Two dummy camera housings stand on the roof of an excavator model, each on a small flat post. They hold no electronics, and should look like a smooth housing with a visor towards the tail.

Datum: the roof at the post's foot, on the post's centre line.

- The post's head is 3.6 mm wide across the model, 1 mm thick fore and aft, and 3.8 mm high.
- From the tail, roughly the lowest 1.8 mm of the post should stay in view.
- The two posts are 38 mm apart; nothing else is near.
- A fingertip may knock the housing with about 5 N.
- No wall may be thinner than 0.6 mm.
- 50 a year, for indoor use.

The housing is a smooth body lofted through five ellipses. It is 6.2 mm long, at most 6.8 mm wide and 4.5 mm high. It is widest over the post, which leaves up to 1.5 mm of material on each side of the slot. This thins to about 0.65 mm at the slot's lower edge, which sets the body's width: with all five ellipses 0.4 mm narrower, this wall would be about 0.5 mm, 0.1 mm under the limit.

Printing in resin suits so small a rounded shape, with the supports on the underside where the marks are hidden. It is painted black.

The post's slot is 1.2 × 3.8 mm, 0.1 mm larger all round for glue, and ends 3.8 mm above the roof. The post's top meets that end and sets the height, so no jig is needed.

Under the visor the body is cut away to about 1.8 mm above the roof. This shows the post's foot and still leaves some 2 mm of post glued inside. The wall between slot and visor is 0.6 mm at its thinnest, the least allowed.

CAD program (CadQuery, mm):

```python
"""Pod."""

import cadquery as cq

SEAM = 0.1
STIRRUP_W = 3.6
STIRRUP_H = 3.8
STIRRUP_T = 1

sections = [
    cq.Workplane("YZ", origin=(x, 0, 3.3)).ellipse(wide, high).val()
    for x, wide, high in ((-4.3, 1.2, 0.7), (-3.7, 2.2, 1.45), (-2.3, 3.1, 2.1), (-0.3, 3.4, 2.25), (1.9, 3.2, 1.9))
]
pod = cq.Workplane(obj=cq.Solid.makeLoft(sections))

# under the visor
visor = (
    cq.Workplane("XZ")
    .polyline([(-1, 0), (2.5, 0), (2.5, 3), (1.4, 2.8), (1.2, 1.9), (-1, 1.8)])
    .close()
    .extrude(8 / 2, both=True)
)
stirrup = cq.Workplane("XY").box(
    STIRRUP_T + 2 * SEAM, STIRRUP_W + 2 * SEAM, STIRRUP_H, centered=(True, True, False)
)

result = pod.cut(visor).cut(stirrup)
```
